- Holds two batteries in a floor scrubber, one behind the other. Each is 381 wide, 178 long (176 below the lid), 371 high and 60 kg.
- Bay: moulded plastic, 416 wide and 405 long, open below. Steel must stay 3 mm off its walls.
- Datum: the bay's front wall, and the top of the frame's two flat flanges. These support the tray from 0 to 33 and from 248 to 368 behind the front wall.
- Rubber pads go between batteries and tray: 8 thick at front and rear, 12 at the sides.
- Threads in the bay's side walls: M8 at 58 and 288 back, 31 up; M6 at 328 back, 115 up.
- Two M6 screws come through the front wall, 82 each side of the middle, 227 up, and need threads here.
- Shocks of 3 g; possible acid drips.
- 400 a year.

The floor bridges 215 mm between the flanges. Of the batteries' 1,177 N, about 709 N lies on that span: 709 × 215 / 8 = 19 N m. On 410 × 3.04 mm of sheet that is 30 MPa, and 90 MPa at 3 g, against 235. So 3.04 mm mild steel is enough, even without counting the side walls.

One laser-cut blank is bent up on four sides. The sides stand 140 mm high and take the M8 and M6 screws. The front flange is 224 mm wide and rises 255 mm, to hold two pressed-in M6 nuts for the screws from outside. The rear one needs only 45 mm, to carry its pad.

Front and rear flanges are narrower than the tray, and the corners stay open. No bend runs into another, nothing is welded, and drips run out. Inside, 371 mm of length leaves 8 mm at each end of the batteries' bodies, which the 8 mm pads fill. Powder coating protects the steel.

The part in FreeCAD (millimetres):

```python
"""Battery tray, drawn where it stands in the machine: x = 0 is the middle of the bay, y = -648 its front wall, with +y to the rear, and z = 405 the top of the frame's flanges."""

import FreeCAD as App
import Part
from FreeCAD import Vector

SHEET = 3.04  # sheet gauges
BEND_R = {SHEET: 4}
CLEARANCE = {6: 6.6, 8: 9}
CLINCH_NUTS = {6: (8.7, 11, 4)}  # hole, body, height
WELL_TOP = 405
TRAY_X, TRAY_FACE = 205, -645  # outside of the battery tray
WALL_SCREWS = (82, 632)
SIDES = (1, -1)
TRAY_TOP, TRAY_Y, TRAY_FRONT, TRAY_BACK = 545, (-626, -284), (112, 660), (-268, 450)


def bends(shape, inset):
    """The edges along the tray's four bends, at the given depth in the sheet."""
    z = WELL_TOP + inset
    middles = [Vector(side * (TRAY_X - inset), sum(TRAY_Y) / 2, z) for side in SIDES]
    middles += [Vector(0, TRAY_FACE + inset, z), Vector(0, TRAY_BACK[0] - inset, z)]
    return [e for e in shape.Edges if any(e.CenterOfMass.distanceToPoint(p) < 0.01 for p in middles)]


half, top = TRAY_FRONT
length = TRAY_Y[1] - TRAY_Y[0]

# Floor and side walls
floor = Part.makeBox(2 * TRAY_X, length, SHEET, Vector(-TRAY_X, TRAY_Y[0], WELL_TOP))
left = Part.makeBox(SHEET, length, TRAY_TOP - WELL_TOP, Vector(-TRAY_X, TRAY_Y[0], WELL_TOP))
right = Part.makeBox(SHEET, length, TRAY_TOP - WELL_TOP, Vector(TRAY_X - SHEET, TRAY_Y[0], WELL_TOP))

# Front and back flanges, joined through the floor
tongue = Part.makeBox(2 * half, TRAY_BACK[0] - TRAY_FACE, SHEET, Vector(-half, TRAY_FACE, WELL_TOP))
front = Part.makeBox(2 * half, SHEET, top - WELL_TOP, Vector(-half, TRAY_FACE, WELL_TOP))
back = Part.makeBox(2 * half, SHEET, TRAY_BACK[1] - WELL_TOP, Vector(-half, TRAY_BACK[0] - SHEET, WELL_TOP))

tray = floor.multiFuse([left, right, tongue, front, back]).removeSplitter()
tray = tray.makeFillet(BEND_R[SHEET] + SHEET, bends(tray, 0))
tray = tray.makeFillet(BEND_R[SHEET], bends(tray, SHEET))

# Upper corners of the side walls and the front flange
tray = tray.makeFillet(10, [e for e in tray.Edges if e.Length < SHEET + 0.01 and e.CenterOfMass.z > TRAY_TOP - 1])

holes = []
for side in SIDES:
    # Tray bolts and housing screws
    for d, y, z in [(8, -590, 436), (8, -360, 436), (6, -320, 520)]:
        holes.append(Part.makeCylinder(CLEARANCE[d] / 2, SHEET + 2, Vector(side * (TRAY_X + 1), y, z), Vector(-side, 0, 0)))
    # Clinch nuts
    holes.append(Part.makeCylinder(CLINCH_NUTS[6][0] / 2, SHEET + 2, Vector(side * WALL_SCREWS[0], TRAY_FACE - 1, WALL_SCREWS[1]), Vector(0, 1, 0)))
tray = tray.cut(holes)

result = tray
Part.show(result)
```
